Two parallel bars make a grapple's second jaw follow the first. Each joins a 50 mm pin, the datum, to a 40 mm pin 496.4 mm away, through steel bushes 58 and 48 mm outside. A fixed tube of 66 mm diameter crosses the bar's path. With the jaws shut, its centre lies 115 mm along the line of pins and 33 mm to one side; as they open it swings round the datum at 120 mm radius, from 16 to 124 degrees off that line. A second fixed tube of 66 mm swings round the 40 mm pin, also at 120 mm radius, on the other side of the line. With the jaws open, its centre lies 402 mm along the line from the datum and 74 mm off it, and beside one of the bars an oil fitting on the cylinder reaches a point 107 mm along and 78 mm off, on that same side. Neighbours on the two flat sides are 27 mm apart. An even grip pulls each bar with 66 kN, and a blocked jaw with 140 kN. Both joints need grease and work in mud. 400 bars are made a year.

With the jaws shut, the first tube's surface just reaches the line between the pins, so a straight bar cannot pass. The bar is cranked away from it round an 80 mm hollow, and clears the tube by 4 mm. With the jaws open, a hollow of 200 mm radius in the other edge clears the second tube by 8 mm, and the back of the crank clears the oil fitting by 5 mm.

That bend costs strength. At the crank the bar is 68 mm wide and its middle lies 40 mm off the line of pull. In 25 mm plate, 140 kN gives 82 MPa of tension and 291 MPa of bending, about 370 MPa, and more on the inner curve. Wear steel of 450 HB yields near 1,200 MPa.

The outline is cut by laser. Both seats are bored in one set-up, so their spacing is the same on every bar, and two 6.6 mm holes hold it down for this. The eyes have a radius of 45 mm. Grease holes enter from the edge and meet each seat on the shank's side, which a pull leaves unloaded.

The part in build123d (millimetres):

```python
"""Timing bar. Cranked to pass the first fixed tube, which lies round NEAR_PIVOT. The 50 mm pin, ROD_PIN, is its origin."""

import math
from build123d import *

def polar(radius, angle, about=(0, 0)):
    return about[0] + radius * math.cos(math.radians(angle)), about[1] + radius * math.sin(math.radians(angle))


def bearing(a, b):
    """Direction from point a to point b, in degrees."""
    return math.degrees(math.atan2(b[1] - a[1], b[0] - a[0]))


def flank(a, b):
    """Outward direction of the tangent that runs anticlockwise from one circle (x, y, radius) to the next, in degrees."""
    return bearing(a, b) - math.degrees(math.acos((a[2] - b[2]) / math.dist(a[:2], b[:2])))


def outline(*rounds):
    """A plate's outline, anticlockwise round circles (x, y, radius) joined by their tangents. Radius 0 is a corner, a negative one is hollow."""
    pairs = list(zip(rounds, rounds[1:] + rounds[:1]))
    normals = [flank(a, b) for a, b in pairs]
    with BuildSketch() as sketch:
        with BuildLine():
            for (a, b), first, last in zip(pairs, normals, normals[1:] + normals[:1]):
                Line(polar(a[2], first, a), polar(b[2], first, b))
                if b[2]:
                    sweep = (last - first) % 360 if b[2] > 0 else -((first - last) % 360)
                    ThreePointArc(*(polar(b[2], first + sweep * k / 2, b) for k in range(3)))
        make_face()
    return sketch.sketch


def section(outside, inside=None):
    """Half section of a round piece about z, from (diameter, z) points of its outside and its bore, both with rising z."""
    inside = inside or [(0, outside[0][1]), (0, outside[-1][1])]
    with BuildSketch(Plane.XZ) as sketch:
        with BuildLine():
            Polyline(*dict.fromkeys((d / 2, z) for d, z in outside + inside[::-1]), close=True)
        make_face()
    return sketch.sketch


def plain(d, z0, z1):
    return [(d, z0), (d, z1)]


def hole(at, way, *steps, point=True):
    """What is cut from a place along a direction: steps of (diameter, depth), the last ending in the drill's point."""
    tops = [0, *(depth for _, depth in steps)]
    wall = [p for (d, depth), top in zip(steps, tops) for p in plain(d, top, depth)]
    tip = [(0, tops[-1] + 0.3 * steps[-1][0])] if point else []
    with BuildPart() as cut:
        revolve(section(wall + tip), Axis.Z)
    return Plane(at, z_dir=way) * cut.part


def tapped(at, way, thread, depth):
    """A blind tapped hole, drilled three pitches deeper than its thread."""
    return hole(at, way, (thread[0], depth), (tap_drill(thread), depth + 3 * thread[1]))


def tap_drill(thread):
    return round(thread[0] - thread[1], 1)


def discs(*holes):
    """Circles (x, y, diameter) in one sketch."""
    with BuildSketch() as sketch:
        for x, y, d in holes:
            with Locations((x, y)):
                Circle(d / 2)
    return sketch.sketch


HEAVY = 25  # the bar's thickness
M10X1 = (10, 1)
PIVOT_SPACING = 500
NEAR_PIVOT, FAR_PIVOT = (0, -PIVOT_SPACING / 2), (0, PIVOT_SPACING / 2)
CRANK = 120
LEVER_ANGLE = -66
LINK_ANGLE = 260  # the second jaw's crank
ROD_PIN, LINK_PIN = polar(CRANK, LEVER_ANGLE, NEAR_PIVOT), polar(CRANK, LINK_ANGLE, FAR_PIVOT)
TIMING_LENGTH = math.dist(ROD_PIN, LINK_PIN)
PIVOT_D, CYLINDER_PIN_D = 40, 50
STEEL_SEAT = {PIVOT_D: 48, CYLINDER_PIN_D: 58}
NIPPLE_THREAD, GREASE_WAY = 6, 4
TIMING_EYE_R = 45
TIMING_EYES = (0, 0, TIMING_EYE_R), (TIMING_LENGTH, 0, TIMING_EYE_R)
TIMING_BACK, TIMING_BELLY = ((120, 26, 100), (385, -232, -200)), ((128, 74, -80),)
TIMING_SEATS = STEEL_SEAT[CYLINDER_PIN_D], STEEL_SEAT[PIVOT_D]
TIMING_FLANKS, TIMING_GREASE_TURNS = (flank(TIMING_EYES[0], TIMING_BACK[0]), flank(TIMING_BACK[-1], TIMING_EYES[1])), (55, -55)
TIMING_GREASED = [polar(seat / 2, way + turn, eye) for eye, seat, way, turn in zip(TIMING_EYES, TIMING_SEATS, TIMING_FLANKS, TIMING_GREASE_TURNS)]
TIMING_GREASE_L = [TIMING_EYE_R - polar(seat / 2, turn)[0] for seat, turn in zip(TIMING_SEATS, TIMING_GREASE_TURNS)]
TIMING_NIPPLES = [polar(*way) for way in zip(TIMING_GREASE_L, TIMING_FLANKS, TIMING_GREASED)]
CLAMP_HOLE = 6.6
TIMING_CLAMPS = [(75, -24), (TIMING_LENGTH - 70, 0)]

with BuildPart() as bar:
    extrude(outline(TIMING_EYES[0], *TIMING_BACK, TIMING_EYES[1], *TIMING_BELLY), HEAVY, dir=(0, 0, 1))
    extrude(discs(*[(*eye[:2], seat) for eye, seat in zip(TIMING_EYES, TIMING_SEATS)]), HEAVY, mode=Mode.SUBTRACT)
    for at, angle, length in zip(TIMING_NIPPLES, TIMING_FLANKS, TIMING_GREASE_L):
        place = (*at, HEAVY / 2), (*polar(-1, angle), 0)
        add(tapped(*place, M10X1, NIPPLE_THREAD + 2), mode=Mode.SUBTRACT)
        add(hole(*place, (GREASE_WAY, length + 2 * GREASE_WAY)), mode=Mode.SUBTRACT)
    with Locations(*TIMING_CLAMPS):
        Hole(CLAMP_HOLE / 2)

result = bar.part
```
